Staff open this door to change the paper of a ticket printer, 100 robots a year. The datum is the centre of the opening's front face: 104 mm wide, 112 mm high, leaning back 20 degrees. The hinge axis runs across, 49.4 mm below the datum and 6 mm behind the face. Beside the opening the housing has lugs with 5.4 mm bores for two 5 x 16 mm steel pins. The door swings out by 91 degrees and is held shut by a 6 x 3 mm magnet that meets one in the housing, 50 mm above the datum and 5 mm behind the face. Tickets 57 mm wide come out 34 mm above the datum. A contactless card reader, 60 x 40 x 5 mm, is fixed behind the door, 8 mm below the datum, and must read through it.

The door has to hinge, guide paper and let a radio field through, which rules out metal. Sintered PA12 makes all of it in one piece. The panel is 102.8 x 110.8 x 3 mm and leaves 0.6 mm to the opening at the top and sides.

Its lower edge is rounded to 6 mm about the hinge axis, so it clears the opening while it swings. When the door is shut, this leaves a groove along the foot, 6.6 mm wide in front and 1.4 mm behind. Two knuckles, 8 mm wide, have 5.2 mm bores. A sintered bore is too coarse to grip a pin, so the pins are bonded in and turn in the housing's lugs. A rib tapers up from each knuckle along the door's side and keeps the thin panel from twisting.

The ticket slit is 66 x 3 mm in front and widens to 71 x 8 mm behind, so the paper finds its way. A 10 mm boss holds the magnet in a pocket 3 mm deep, and a 20 mm notch in the top edge takes a fingernail.

CAD program (FreeCAD, mm):

```python
"""Printer door."""

import math
import FreeCAD as App
import Part
from FreeCAD import Vector

UP = Vector(0, 0, 1)
LEFT = Vector(1, 0, 0)
WALL = 3
BOND = 0.1
DOOR_W, DOOR_H, DOOR_GAP, KNUCKLE_R, KNUCKLE_W, SLIT_W, SLIT_H, SLIT_RISE = 104, 112, 0.6, 6, 8, 66, 3, 34
CATCH_RISE = 50
DOOR_PIN = (5, 16)
SLIT_FLARE = 5
HINGE_DROP = -DOOR_H / 2 + DOOR_GAP + KNUCKLE_R


def rod(at, way, d, length):
    return Part.makeCylinder(d / 2, length, Vector(*at), way)


def slot(at, length, width):
    """A slot outline in XY, with its overall length along x."""
    r = width / 2
    s = length / 2 - r
    c = Vector(*at)
    a, b = c + Vector(-s, -r, 0), c + Vector(s, -r, 0)
    d, e = c + Vector(s, r, 0), c + Vector(-s, r, 0)
    return Part.Wire([
        Part.LineSegment(a, b).toShape(),
        Part.Arc(b, c + Vector(s + r, 0, 0), d).toShape(),
        Part.LineSegment(d, e).toShape(),
        Part.Arc(e, c + Vector(-s - r, 0, 0), a).toShape(),
    ])


w, h = DOOR_W - 2 * DOOR_GAP, DOOR_H - 2 * DOOR_GAP

outline = Part.makeBox(w, h, 3 * WALL, Vector(-w / 2, -h / 2, -2 * WALL))
outline = outline.makeFillet(2, [e for e in outline.Edges if e.BoundBox.ZLength > WALL])
# nail notch
notch = Part.Face(slot((DOOR_W / 4, h / 2, -3 * WALL), 20, 4)).extrude(UP * (5 * WALL))
outline = outline.cut(notch)

# side profile of the door, rounded about the hinge axis
turn = math.acos((KNUCKLE_R - WALL) / KNUCKLE_R)
top = Vector(-w, HINGE_DROP, 0)
middle = Vector(-w, HINGE_DROP - KNUCKLE_R * math.sin(turn / 2), KNUCKLE_R * (math.cos(turn / 2) - 1))
bottom = Vector(-w, HINGE_DROP - KNUCKLE_R * math.sin(turn), -WALL)
side = Part.Wire([
    Part.Arc(top, middle, bottom).toShape(),
    Part.LineSegment(bottom, Vector(-w, h, -WALL)).toShape(),
    Part.LineSegment(Vector(-w, h, -WALL), Vector(-w, h, 0)).toShape(),
    Part.LineSegment(Vector(-w, h, 0), top).toShape(),
])
door = Part.Face(side).extrude(LEFT * (2 * w)).common(outline)

# the slit is a funnel for the ticket
slit = [slot((0, SLIT_RISE, z), SLIT_W + flare, SLIT_H + flare) for z, flare in ((0, 0), (-WALL, SLIT_FLARE))]
door = door.cut(Part.makeLoft(slit, True, True))

for x in (-w / 2, w / 2 - KNUCKLE_W):  # knuckles, each with a rib up the door's edge
    knuckle = rod((x, HINGE_DROP, -KNUCKLE_R), LEFT, 2 * KNUCKLE_R - 2, KNUCKLE_W)
    rib = Part.Face(Part.makePolygon([
        Vector(x, HINGE_DROP, -1),
        Vector(x, HINGE_DROP, 1.5 - 2 * KNUCKLE_R),
        Vector(x, CATCH_RISE, -WALL),
        Vector(x, CATCH_RISE, -1),
        Vector(x, HINGE_DROP, -1),
    ])).extrude(LEFT * KNUCKLE_W)
    door = door.fuse(knuckle).fuse(rib).removeSplitter()

# a sintered bore is too coarse to grip: the pins are bonded from inside
door = door.cut(rod((-w / 2, HINGE_DROP, -KNUCKLE_R), LEFT, DOOR_PIN[0] + 2 * BOND, w))
door = door.fuse(rod((0, CATCH_RISE, -5), UP, 10, 3)).removeSplitter()
door = door.cut(rod((0, CATCH_RISE, -5), UP, 6.2, 3))

result = door.removeSplitter()
Part.show(result)
```
